- Takes the motor's drive in a micro servo and passes it on at lower speed: 9:47 in, 9:39 out.
- Datum: the gear's underside, on its axis; mm.
- Runs on a fixed 1 mm steel pin. A 2.4 mm boss lies 0.1 below; the next gear on the pin starts at 2.6.
- Driven by a nylon pinion pressed on a shaft: 9 teeth, module 0.2, shift +0.75, tip radius 1.21, axis 5.6 away, height -0.3 to 2.2.
- Drives a wheel on the opposite side: 39 teeth, module 0.25, tip radius 5, axis 6.0 away, height 1.1 to 2.3.
- About 5 mN m stalled, 4,700 rpm in normal running.
- Greased; 0 to 50 °C; nylon swells about 0.7% in room air.
- 500,000 a year.

The wheel has to pass under its neighbour at 1.1 mm, so its face is 0.8 mm, which leaves a 0.3 mm gap. The pinion on top rises to 2.5 mm and covers the driven wheel's whole face. Both sets of teeth are moulded as one piece, so nothing has to be pressed together or keyed.

Both gears of the fast mesh are nylon. Over 5.6 mm of centres, 0.7% of swelling takes up 0.04 mm, and the other pinion grows a little on its shaft. I therefore set the wheel's teeth back by 0.05 mm from tip to root, besides the ordinary backlash. Without that the mesh could bind in damp air.

The nine-tooth pinion is shifted outward by 0.8 module against undercutting. The bore is 1.05 mm, with a small lead-in. A ring recess 0.2 mm deep under the wheel keeps the gates' marks off the running face.

The model, in CadQuery:

```python
"""First gear."""

import math
import cadquery as cq

STAGES = [
    (0.2, 9, 47, 0.75, 1.21, 4.82, 0.8),
    (0.25, 9, 39, 0.8, 1.52, 5, 1.2),
    (0.4, 7, 23, 0.6, 1.97, 4.8, 2.1),
    (0.4, 7, 23, 0.3, 1.91, 4.85, 4.2),
]
MODULE, PINION, WHEEL, SHIFT, PINION_TIP, WHEEL_TIP, FACE = zip(*STAGES)
CENTRES = [m * (p + w) / 2 for m, p, w in zip(MODULE, PINION, WHEEL)]
PRESSURE_ANGLE = 20
BACKLASH = 0.04  # off the wheels' teeth
SET_BACK = (0.05, 0, 0, 0)  # of the wheels' teeth, tip to root: the first stage is nylon, which swells, and its pinion grows on the shaft
PINION_ROOT = (0.2, 0.2, 1.1)  # tip clearance and height of the rounding, in modules, and its fullness
WHEEL_ROOT = (0.2, 0.8, 0.47)
GEAR_1_Z = 15.8
GEAR_3_Z = 18.4
END_PLAY = 0.1
RUNNING = 0.05  # on the diameter
WEB = (3, 7, 0.2)  # recess under each wheel, which holds the gates' marks: inner and outer diameter, depth
LEAD_IN = 0.3
PIN_D = 1


def polar(radius, degrees):
    return radius * math.cos(math.radians(degrees)), radius * math.sin(math.radians(degrees))


def involute_teeth(stage, count, shift, thinning, tip_r, mate_tip_r, root, first):
    """Outline of a spur gear, its first tooth at the angle given. The gaps narrow to round roots, so the teeth stand on broad feet."""
    module, pressure = MODULE[stage], math.radians(PRESSURE_ANGLE)
    clearance, root_height, fullness = root
    base_r = module * count / 2 * math.cos(pressure)
    root_r = CENTRES[stage] - mate_tip_r - clearance * module
    foot_r = max(base_r, root_r + root_height * module)
    half_base = (math.pi / 2 + 2 * shift * math.tan(pressure) - thinning / module) / count + math.tan(pressure) - pressure
    flank = []
    for share in (0, 0.15, 0.4, 0.7, 1):
        radius = foot_r + share * (tip_r - foot_r)
        roll = math.acos(min(1, base_r / radius))
        flank.append((radius, math.degrees(half_base - math.tan(roll) + roll)))
    pitch, foot, tip = 360 / count, flank[0][1], flank[-1][1]
    gap = pitch / 2 - foot
    pull_r = (4 * root_r - polar(foot_r, gap)[0]) / (3 * polar(1, fullness * gap)[0])
    teeth = cq.Workplane("XY")
    for k in range(count):
        middle = first + k * pitch
        teeth = (
            teeth.spline([polar(r, middle - a) for r, a in flank])
            .threePointArc(polar(tip_r, middle), polar(tip_r, middle + tip))
            .spline([polar(r, middle + a) for r, a in reversed(flank)])
            .bezier([
                polar(foot_r, middle + foot),
                *[polar(pull_r, middle + pitch / 2 + side * fullness * gap) for side in (-1, 1)],
                polar(foot_r, middle + pitch - foot),
            ])
        )
    return teeth.close()


def pinion_teeth(stage, toward):
    """A stage's pinion, with a tooth toward its wheel."""
    return involute_teeth(stage, PINION[stage], SHIFT[stage], 0, PINION_TIP[stage], WHEEL_TIP[stage], PINION_ROOT, toward)


def wheel_teeth(stage, toward):
    """A stage's wheel, with a gap toward its pinion."""
    back = SET_BACK[stage]
    shift = -SHIFT[stage] - back / MODULE[stage]
    return involute_teeth(stage, WHEEL[stage], shift, BACKLASH, WHEEL_TIP[stage] - back, PINION_TIP[stage] + back, WHEEL_ROOT, toward + 180 / WHEEL[stage])


stage = 0
height = GEAR_3_Z - END_PLAY - GEAR_1_Z
axle = PIN_D
wheel_toward = 180
pinion_toward = 0

bore = axle + RUNNING
slope = WEB[2] / math.tan(math.radians(30))
recess = (
    cq.Workplane("XZ")
    .polyline([(WEB[0] / 2, 0), (WEB[1] / 2, 0), (WEB[1] / 2 - slope, WEB[2]), (WEB[0] / 2 + slope, WEB[2])])
    .close()
    .revolve(360, (0, 0, 0), (0, 1, 0))
)
lead_in = (
    cq.Workplane("XZ")
    .polyline([(0, 0), ((bore + LEAD_IN) / 2, 0), (bore / 2, LEAD_IN), (0, LEAD_IN)])
    .close()
    .revolve(360, (0, 0, 0), (0, 1, 0))
)
gear = (
    wheel_teeth(stage, wheel_toward)
    .extrude(FACE[stage])
    .union(pinion_teeth(stage + 1, pinion_toward).extrude(height))
    .cut(recess)
    .cut(cq.Workplane("XY").circle(bore / 2).extrude(height))
    .cut(lead_in)
)

result = gear
```
